Design the lower half of a quadcopter's arm joint, which also holds the payload. Four arms, 30 mm wide and 10 mm thick, meet at the craft's centre, at 47° to the cross axis x. A second plate lies on top of them. Measured along each arm from the centre, 5 mm dowels come down at 36 and 74 mm. M4 bolts pass at 62 mm, and at 86 mm, 8 mm either side of the arm's axis.

Each dowel loads the plate with 1 kN in its plane. A 7 kg payload hangs from 20 mm webbing and pulls with 160 N at full thrust. The webbing must pass between the arms. The plate goes on last, over dowels that are already fixed. It flies in dry air, and cost matters. Yearly need: 300.

Phenolic laminate, 3 mm thick and routed, is cheap and gives each dowel 15 mm² to bear on, or 67 MPa at 1 kN. The dowel holes are reamed to 5.03 mm so that the plate slides over eight fixed dowels. That leaves 0.03 mm over a 5 mm dowel, so a hole may be only 0.015 mm out of place, and a router holds about 0.05 mm. The dowel holes of both plates must therefore be reamed together, clamped in a stack, to the upper plate's tight size. This plate's holes are then opened to 5.03 mm, and the two plates stay a pair. The bolt holes are 4.2 mm, because the bolts only clamp.

The outline is a cross that covers each arm root to 96 mm and draws in between the arms. There, 37 mm from the centre on all four sides, is a slot of 26 by 4 mm. Even its ends stay clear of the arms, but for 0.3 mm of their edge radius at front and rear, so the webbing goes through and round the edge. Square routed edges would chafe it where it bends round them, so the slots and the outer edges have a 0.5 mm radius on both faces. The radius runs round the whole outline, which is simplest to rout. It takes at most 0.5 mm from the edges of the arms' seats, well clear of the bolt heads.

The strip outside each slot is about 6 mm wide. With a quarter of the pull, 40 N from 20 mm webbing on a 26 mm span, it is stressed to about 18 MPa. The outer corners have a 6 mm radius.

The model, in build123d:

```python
"""Bottom plate. Clamps the arm roots from below and takes the payload's straps"""

import math
from build123d import *

ARM_ANGLE = 47
PLATE_T = 3
QUARTERS = [(1, 1), (-1, 1), (-1, -1), (1, -1)]
ARM_BOLTS = [(62, 0), (86, 8), (86, -8)]  # along and across the arm
BOLT_HOLE = 4.2  # the bolts only clamp
ARM_DOWELS = [(36, 0), (74, 0)]
DOWEL_FREE = 5.03
CLAMP_R, CLAMP_HALF = 96, 15  # where the centre plates end on each arm
STRAP_W = 4
PAYLOAD_SLOT, PAYLOAD_SLOT_L = 37, 26
STRAP_EDGE_R = 0.5  # square edges would chafe the webbing


def on_arm(along, across=0):
    """A place on the front right arm, in the frame's x and y."""
    c, s = math.cos(math.radians(ARM_ANGLE)), math.sin(math.radians(ARM_ANGLE))
    return along * c - across * s, along * s + across * c


def fourfold(*points):
    return [(sx * x, sy * y) for sx, sy in QUARTERS for x, y in points]


def flipped(points, sx=1, sy=1):
    return [(sx * x, sy * y) for x, y in points]


def both_sides(half):
    """A closed outline from its right half, given from nose to tail."""
    return half + flipped(half[::-1], sx=-1)


def rounded(points, radius):
    """A face through the points, with every corner rounded."""
    area = sum(a[0] * b[1] - b[0] * a[1] for a, b in zip(points, points[1:] + points[:1]))
    face = Face(Wire.make_polygon(points if area > 0 else points[::-1]))
    return face.fillet_2d(radius, face.vertices()) if radius else face


BOLT_HOLES = fourfold(*(on_arm(*p) for p in ARM_BOLTS))
DOWEL_HOLES = fourfold(*(on_arm(*p) for p in ARM_DOWELS))
CLAMP_END = [on_arm(CLAMP_R, CLAMP_HALF), on_arm(CLAMP_R, -CLAMP_HALF)]

quarter = [on_arm(48, CLAMP_HALF), *CLAMP_END, on_arm(50, -CLAMP_HALF)]
with BuildPart() as plate:
    with BuildSketch():
        add(rounded(both_sides(quarter + flipped(quarter[::-1], sy=-1)), 6))
        with PolarLocations(PAYLOAD_SLOT, 4):
            SlotOverall(PAYLOAD_SLOT_L, STRAP_W, rotation=90, mode=Mode.SUBTRACT)
        with Locations(*BOLT_HOLES):
            Circle(BOLT_HOLE / 2, mode=Mode.SUBTRACT)
        with Locations(*DOWEL_HOLES):
            Circle(DOWEL_FREE / 2, mode=Mode.SUBTRACT)
    extrude(amount=PLATE_T)
    # slots and outline, on both faces; the radius runs on from the straight edges round the corners, and the round holes stay sharp
    fillet(plate.edges().filter_by(GeomType.LINE).filter_by(Axis.Z, reverse=True), STRAP_EDGE_R)

result = plate.part
```
